The driven roller of a kitchen pasta roller turns in a sheet-metal side plate at its drive end. Design the bearing between them.

- Shaft: 9.94 mm in diameter, ground stainless, 30 to 90 rpm.
- Plate: stainless, 1.2 mm thick, with a reamed 13.0 mm hole.
- The roller's end face, 19.9 mm in diameter, runs 1.15 mm from the plate's inner face. The bearing must also take light end thrust there and leave about 0.15 mm of play.
- A filler plate round the bearing, in that same gap, has a 16.2 mm hole.
- Radial load: up to 300 N.
- Outside the plate there is 20 mm of free length.
- Life: 200 hours, with flour about and no relubrication by the user.
- Quantity: 30,000 a year.

Run directly in the 1.2 mm plate, the shaft would press on the hole's edge with 300 / (10 x 1.2) = 25 MPa, steel on steel. A flanged bush spreads the load over 4.2 mm and brings it down to 7.1 MPa.

Nobody will oil it, so it is sintered bronze filled with food-grade oil. At 90 rpm the shaft's surface moves at 0.047 m/s, which gives 0.34 MPa m/s, a light duty for this material.

The bore is 10 mm, for 0.06 mm of running clearance. The outside is 13.06 mm, a 0.06 mm press fit in the plate, with a 0.3 mm chamfer to lead it in. Pressed in freely, the thin wall would pass nearly all of that 0.06 mm on to the bore and the shaft would bind, so the bush goes in on a sizing mandrel that leaves the bore at 10 mm. The 1 mm flange, 16 mm across, takes the roller's end thrust and leaves the 0.15 mm of play asked for.

Pressing, sintering and sizing suit the even 1.5 mm wall, and all steps lie along one axis.

CAD program (CadQuery, mm):

```python
"""Drive bush."""

import cadquery as cq

SHIELD_T = 1
SHAFT_D = 10
TIGHT = 0.06
BUSH_WALL, BUSH_L, BUSH_LEAD, FLANGE_W, FLANGE_T = 1.5, 3.2, 0.3, 3, SHIELD_T
bore = SHAFT_D

flange = cq.Workplane("XY").circle(bore / 2 + FLANGE_W).extrude(-FLANGE_T)

result = (
    cq.Workplane("XY")
    .circle((bore + TIGHT) / 2 + BUSH_WALL)
    .extrude(BUSH_L)
    .edges(">Z")
    .chamfer(BUSH_LEAD)
    .union(flange)
    .faces(">Z")
    .workplane()
    .hole(bore)
)
```
